This is the face of the drone dock: a bright frame round the window, without visible fixings, for 60 docks a year. Heights are from the ground, widths from the centre line, symmetrical.

The dock is 1,200 mm wide, and its walls start at 130. Two lower panels fill the front out to 565, from 132 to 240. The glass ends 544 out at its foot (255) and 515 out at its top (533). Side caps come down over the upper corners; their lower edge falls from 592 at 545 out to 571 at 600 out. A wiper strip behind the top edge sets that edge at 599, and at 586 within 294 of the centre.

An inner wall stands 8 mm behind the frame. It must shrug off rain and an occasional knock.

Laser-cut 5052 sheet, 2 mm thick, folded and powder-coated, needs no tool and gives a clean edge round the glass. The lower panels take the sill's place, so the surround is an inverted U in one piece, without corner joints.

Its opening starts 566 mm out, 1 mm from the panels. It narrows to 533 mm at a height of 538, with a 3 mm radius there, then rises to a level header at 564. That leaves a dark border round the glass, legs 34 mm wide at the foot, and a header only 22 mm high in the middle. The slim header needs tying to the wall behind.

Both sides fold back to 9.5 mm overall depth. This stiffens the legs, closes the dock's corners and stays 0.5 mm off the inner wall. The upper corners follow the caps 0.8 mm below their edge. The face has no holes: it's held from behind.

CAD program (build123d, mm):

```python
"""Front surround, drawn lying on its back: x from the centre line, y the height from the ground, the outside toward +z."""

import math
from build123d import *

HALF_W = 600
SHELL_Z = 130
SKIN = 2
THIN = 1.5
EAVE_SEAM = 4
FOLD_X, EAVE_X = 293, 541  # each half of the roof folds: the seam between its inner and outer leaf, and its outer edge
CAP_X, CAP_Z, CAP_SLOPE, CAP_LIP = EAVE_X + EAVE_SEAM, 600, 21, 7.5  # the side cap: its inner edge, its top's height there, its slope in degrees and the depth of its lip
HEADER_Z, NOTCH_Z = 599, 586
WINDOW, WINDOW_R = [(566, 241), (533, 538), (288, 564)], 3  # the surround's opening, from the sill upward; the radius in its upper corners
EX = Vector(1, 0, 0)
EZ = Vector(0, 0, 1)


def polar(r, angle, x=0, y=0):
    return (x + r * math.cos(math.radians(angle)), y + r * math.sin(math.radians(angle)))


def flange(a, b, out, toward, t, leg, angle=90, wider=(0, 0), r=None):
    """Bends a leg from the edge a-b. The edge lies on the face that looks toward the bend; out leaves the sheet in its plane."""
    a, b, out, toward, r = Vector(a), Vector(b), Vector(out), Vector(toward), r or t
    along = (b - a).normalized()
    plane = Plane(origin=a, x_dir=out, z_dir=out.cross(toward))
    inside, outside = [[polar(radius, k * angle / 2 - 90, 0, r) for k in range(3)] for radius in (r, r + t)]
    with BuildSketch(plane) as knee:
        with BuildLine():
            ThreePointArc(*inside)
            ThreePointArc(*outside)
            Line(inside[0], outside[0])
            Line(inside[2], outside[2])
        make_face()
    extrude(knee.sketch, (b - a).length, dir=along)
    with BuildSketch(Plane(origin=a - along * wider[0], x_dir=out, z_dir=plane.z_dir)) as strip:
        Polygon(inside[2], outside[2], polar(leg, angle, *outside[2]), polar(leg, angle, *inside[2]), align=None)
    extrude(strip.sketch, (b - a).length + sum(wider), dir=along)


def under_cap(x, depth):
    """The height of a line that lies depth under the cap's sloping top."""
    return CAP_Z - (x - CAP_X) * math.tan(math.radians(CAP_SLOPE)) - depth / math.cos(math.radians(CAP_SLOPE))


def wall_top(t):
    """The right half of an end wall's upper edge, from its side bend to the notch for the inner leaves."""
    x, step = HALF_W - 2 * t, CAP_X - THIN
    return [(x, under_cap(x, CAP_LIP + 0.8)), (step, under_cap(step, CAP_LIP + 0.8)), (step, HEADER_Z), (FOLD_X + 1, HEADER_Z), (FOLD_X + 1, NOTCH_Z)]


def end_wall(t, opening):
    """A wall's face with its two side returns; its inside face lies on z = 0."""
    right = [*opening[::-1], (HALF_W - 2 * t, SHELL_Z), *wall_top(t)]
    with BuildSketch() as outline:
        Polygon(*right, *[(-x, y) for x, y in right[::-1]], align=None)
    extrude(outline.sketch, t, dir=EZ)
    for side in (1, -1):
        x = side * (HALF_W - 2 * t)
        flange((x, SHELL_Z, 0), (x, under_cap(HALF_W, CAP_LIP + 1.3), 0), side * EX, -EZ, t, 7.5 - t)


with BuildPart() as surround:
    end_wall(SKIN, [(WINDOW[0][0], SHELL_Z), *WINDOW])
    fillet(surround.edges().filter_by(Axis.Z).filter_by(lambda edge: math.dist((abs(edge.center().X), edge.center().Y), WINDOW[1]) < 0.1), WINDOW_R)

result = surround.part
```
